One shaft carries a servo motor's rotor, drives a reducer by its own teeth and turns an encoder. Datum: the mounting face, rearward positive.

1. Teeth: 20, module 0.7, 20 degrees, shift +0.5, for a wheel centred at -26 mm. The case is free to -36 mm.
2. Oil seal for a 30 mm shaft, from -3 to 4 mm.
3. Front bearing, 30 mm bore, from 6 to 22 mm; it takes thrust both ways. Seal and bearing go on from the front.
4. Rotor core, bore 35 mm, from 32.4 to 108.5 mm, fitted from the rear; it passes on the torque.
5. Rear bearing, 20 mm bore, from 111 to 125 mm.
6. Encoder coupling: a slot 3.96 mm wide and 3 mm deep, its mouth at 127.3 mm and 17 mm across the coupling.
7. Loads: 14.3 N m peak, with 980 N radial at the wheel or 490 N axial; 3,450 rpm at most.
8. 6,000 a year.

The teeth and the seal's land must be hard and the core tough, so I choose 42CrMo4: turned, hobbed, hardened at the toothed end and land, then ground on its seats.

The teeth are cut in the shaft itself. Their root is 12.95 mm across, and peak torsion there is 14,300/(π x 12.95³/16) = 34 MPa. They keep full depth from -32 to -23 mm. From there the hob's arc runs out through a cone into a 24 mm shoulder. At peak torque a single wheel presses on the teeth with 14,300/(7 x cos 20°) = 2,174 N, more than twice the 980 N given. Bending at the cone's foot then reaches 2,174 x 8.5/(π x 14.6³/32) = 60 MPa, which 42CrMo4 bears easily. The teeth themselves don't bear that force. A wheel centred at -26 mm meets full depth only to -23 mm, so at most 6 mm of its width carries. Even against a very large wheel, the flanks then see 0.418 x √(2,174 x 206,000/(6 x 7 x sin 20°)) = 2,330 MPa, and hardened 42CrMo4 lasts at about 1,200 MPa.

So pinion and wheel must grow before the shaft is made. With 20 teeth of module 1.25, at full depth from -32 to -20.5 mm, and a wheel 11 mm wide, the force falls to 1,217 N and the same sum gives 965 MPa, or 1,180 MPa against a wheel of only 40 teeth. The roots see about 4 x 1,144/(11 x 1.25) = 330 MPa, form and notch included. The tips, 28.75 mm across, take the place of the 24 mm shoulder and still pass through seal and bearing. The reducer's wheel and centres change too, so this must be settled with its maker.

Diameters fall away from a 38 mm collar, so everything slides on from its own end. The seal's land is 29.9 mm, so the bearing passes it freely. The bearing sits between the collar and a circlip in a 28.6 mm groove.

The core's seat is 35.05 mm, for a shrink fit. Reliefs at the shoulders let the wheel grind right up. The tail ends in a 4 mm tongue with 0.5 mm lead-ins, which the coupling grips without play.

The model, in FreeCAD:

```python
"""Shaft."""

import math
import FreeCAD as App
import Part
from FreeCAD import Vector

LEAD = 0.5                  # lead-in chamfer
SHRINK_FIT = 0.05           # steel on steel, both ground
BEARING_GRIP = 0.005        # k5 journals
FRONT_BEARING, FRONT_BEARING_Z = (30, 62, 16), 6
SHEETS = 140
SHEET_T = 0.5
CORE_Z = 37.5
MAGNET_L = 35
MAGNET_PLAY = 0.1
CAGE_T = 2
RIM_L = 4
TIP_Z, MODULE, TEETH, SHIFT, PRESSURE_ANGLE, BACKLASH = -32, 0.7, 20, 0.5, 20, 0.05
RUNOUT_Z, HOB_D, HOB_TIP_R = -23, 38, 0.25      # the hob stops here, and leaves its marks in the cone
CONE_Z, SHOULDER_Z, SHOULDER_D, LAND_Z, LAND_D, NECK_R = -17.5, -10, 24, -4.5, 29.9, 2
CENTRE_D, CENTRE_PILOT = 4, 1.6             # 60 degree centre hole
COLLAR_D, CORE_SEAT, REAR_COLLAR_D = 38, 35, 26
RELIEF_W, RELIEF_H = 1.5, 0.3                       # grinding reliefs
CLIP_GROOVE_D = 28.6
CLIP_GROOVE_W = 1.6
TAIL_D, TONGUE_Z, TONGUE_W, TONGUE_H = 12, 127, 4, 3
REAR_BEARING, REAR_BEARING_Z = (20, 47, 14), 111        # 6204
PITCH_D = MODULE * TEETH
DEDENDUM = 1.25 * MODULE
TIP_D, ROOT_D = PITCH_D + 2 * (1 + SHIFT) * MODULE, PITCH_D + 2 * SHIFT * MODULE - 2 * DEDENDUM
CORE_L = SHEETS * SHEET_T
RETAINER_Z = FRONT_BEARING_Z + FRONT_BEARING[2]
WAVE_Z = REAR_BEARING_Z + REAR_BEARING[2]
ROWS_L = 2 * MAGNET_L + CAGE_T
ROTOR_L = RIM_L + MAGNET_PLAY + ROWS_L
ROTOR_END = CORE_Z + (CORE_L + ROWS_L) / 2
ROTOR_Z = ROTOR_END - ROTOR_L
ORIGIN, AXIS = Vector(0, 0, 0), Vector(0, 0, 1)


def tan(degrees):
    return math.tan(math.radians(degrees))


def polar(radius, degrees):
    return radius * math.cos(math.radians(degrees)), radius * math.sin(math.radians(degrees))


def outline(points):
    """A flat face inside a closed outline."""
    return Part.Face(Part.makePolygon(points + points[:1]))


def turned(*corners):
    """A turned shape from half of its section: (radius, z)."""
    return outline([Vector(r, 0, z) for r, z in corners]).revolve(ORIGIN, AXIS, 360)


def shaft_front_corners(stock=0):
    """From the toothed end to the collar; stock is left on what is ground."""
    land, seat, groove = LAND_D / 2 + stock, (FRONT_BEARING[0] + BEARING_GRIP) / 2 + stock, FRONT_BEARING_Z - CLIP_GROOVE_W
    return [(TIP_D / 2 - 0.3, TIP_Z), (TIP_D / 2, TIP_Z + 0.3), (TIP_D / 2, CONE_Z), (SHOULDER_D / 2, SHOULDER_Z), (SHOULDER_D / 2, LAND_Z),
            (LAND_D / 2 - LEAD, LAND_Z), (land, LAND_Z + 1 + 2 * stock), (land, groove), (seat, FRONT_BEARING_Z), (seat, RETAINER_Z),
            (COLLAR_D / 2 - LEAD, RETAINER_Z), (COLLAR_D / 2, RETAINER_Z + LEAD), (COLLAR_D / 2, ROTOR_Z)]


def shaft_rear_corners(stock=0):
    """From the tail to the collar."""
    end, seat, core = TONGUE_Z + TONGUE_H, (REAR_BEARING[0] + BEARING_GRIP) / 2, (CORE_SEAT + SHRINK_FIT) / 2
    return [(TAIL_D / 2 - 0.3, end), (TAIL_D / 2, end - 0.3), (TAIL_D / 2, WAVE_Z + LEAD), (seat - LEAD, WAVE_Z + LEAD), (seat + stock, WAVE_Z - stock), (seat + stock, REAR_BEARING_Z),
            (REAR_COLLAR_D / 2, REAR_BEARING_Z), (REAR_COLLAR_D / 2, ROTOR_END), (core - LEAD, ROTOR_END), (core + stock, ROTOR_END - 1 - 2 * stock), (core + stock, ROTOR_Z)]


FRONT_GROOVES = [(CLIP_GROOVE_D, FRONT_BEARING_Z - CLIP_GROOVE_W, CLIP_GROOVE_W), (FRONT_BEARING[0] - 2 * RELIEF_H, RETAINER_Z - RELIEF_W, RELIEF_W)]
REAR_GROOVES = [(REAR_BEARING[0] - 2 * RELIEF_H, REAR_BEARING_Z, RELIEF_W), (CORE_SEAT - 2 * RELIEF_H, ROTOR_Z, RELIEF_W)]
CENTRES = [(CENTRE_D, 4), (2.4, 2.5)]     # mouth and depth of the front and the rear centre hole


def centre_hole(mouth, depth):
    r = CENTRE_PILOT / 2
    return turned((0, 0), (mouth / 2, 0), (r, -(mouth / 2 - r) / tan(30)), (r, -depth), (0, -depth - r / tan(59)))


def hob_edge(rim):
    """Half of the hob's tooth, its rim that far from the axis: (across, from the axis, slope) over the round tip and up the flank."""
    flank = 90 - PRESSURE_ANGLE
    flat = math.pi * MODULE / 4 + BACKLASH / 2 - DEDENDUM * tan(PRESSURE_ANGLE) - HOB_TIP_R * tan(flank / 2)
    tip = [(flat + polar(HOB_TIP_R, a)[1], rim + HOB_TIP_R - polar(HOB_TIP_R, a)[0], a) for a in range(flank + 1)]
    return [(0, rim, 0), *tip, *[(tip[-1][0] + k / 50 * tan(PRESSURE_ANGLE), tip[-1][1] + k / 50, flank) for k in range(1, 100)]]


def gap_side(z):
    """What the hob's edge cuts from the rolling blank, from the middle of a gap to just past the middle of the next tooth."""
    hob, pitch, cut = HOB_D / 2, PITCH_D / 2, []
    for across, radius, slope in hob_edge(ROOT_D / 2 + hob - math.sqrt(hob ** 2 - max(z - RUNOUT_Z, 0) ** 2)):
        aside = (pitch - radius) * tan(slope)
        roll = App.Rotation(AXIS, math.degrees((across - aside) / pitch))
        cut.append(roll.multVec(Vector(radius, aside, 0)))
        if cut[-1].y > cut[-1].x * tan(200 / TEETH):
            return cut


def point_along(path, fraction):
    """The point at that fraction of the length of a path of straight lines."""
    rest = fraction * sum((b - a).Length for a, b in zip(path, path[1:]))
    for a, b in zip(path, path[1:]):
        step = (b - a).Length
        if rest <= step:
            return a + (b - a) * (rest / step)
        rest -= step
    return path[-1]


def gap_section(z):
    path = gap_side(z)
    side = [point_along(path, k / 12) + Vector(0, 0, z) for k in range(13)]
    other, beyond = [Vector(p.x, -p.y, z) for p in side[:0:-1]], SHOULDER_D / 2 + 2
    spline = Part.BSplineCurve()
    spline.interpolate(Points=other + side, Parameters=[float(k) for k in range(25)])
    back = Part.makePolygon([side[-1], Vector(*polar(beyond, 200 / TEETH), z), Vector(*polar(beyond, -200 / TEETH), z), other[0]])
    return Part.Wire([spline.toShape(), *back.Edges])


def tooth_gap():
    """Full depth from the end to where the hob stops, then the hob's run-out."""
    sections = [gap_section(RUNOUT_Z + (SHOULDER_Z + 1 - RUNOUT_Z) * k / 9) for k in range(10)]
    straight = Part.Face(sections[0]).extrude(Vector(0, 0, -(1 + RUNOUT_Z - TIP_Z)))
    runout = Part.makeLoft(sections, True, False, False, 8)
    return straight.fuse(runout)


def tongue_flank(width):
    """What is milled from one side of a tongue that stands on z = 0 and lies along x, with the lead-in at its tip."""
    half = width / 2
    corners = [(half, 0), (TAIL_D, 0), (TAIL_D, TONGUE_H), (half - LEAD, TONGUE_H), (half, TONGUE_H - LEAD)]
    return outline([Vector(-TAIL_D, y, z) for y, z in corners]).extrude(Vector(2 * TAIL_D, 0, 0))


end = TONGUE_Z + TONGUE_H
shaft = turned((0, TIP_Z), *shaft_front_corners(), *shaft_rear_corners()[::-1], (0, end))
neck = [e for e in shaft.Edges if isinstance(e.Curve, Part.Circle)
        and abs(e.Curve.Center.z - LAND_Z) < 1e-4 and abs(e.Curve.Radius - SHOULDER_D / 2) < 1e-4]
shaft = shaft.makeFillet(NECK_R, neck)
for d, z, width in FRONT_GROOVES + REAR_GROOVES:
    shaft = shaft.cut(turned((d / 2, z), (COLLAR_D, z), (COLLAR_D, z + width), (d / 2, z + width)))
shaft = shaft.removeSplitter()

front_centre = centre_hole(*CENTRES[0])
front_centre.Placement = App.Placement(Vector(0, 0, TIP_Z), App.Rotation(Vector(1, 0, 0), 180))
shaft = shaft.cut(front_centre)
shaft = shaft.cut(centre_hole(*CENTRES[1]).translated(Vector(0, 0, end)))

flank = tongue_flank(TONGUE_W).translated(Vector(0, 0, TONGUE_Z))      # tongue for the coupling
shaft = shaft.cut(flank).cut(flank.rotated(ORIGIN, AXIS, 180))

gap = tooth_gap()
shaft = shaft.cut([gap.rotated(ORIGIN, AXIS, 360 * k / TEETH) for k in range(TEETH)])

result = shaft
Part.show(result)
```
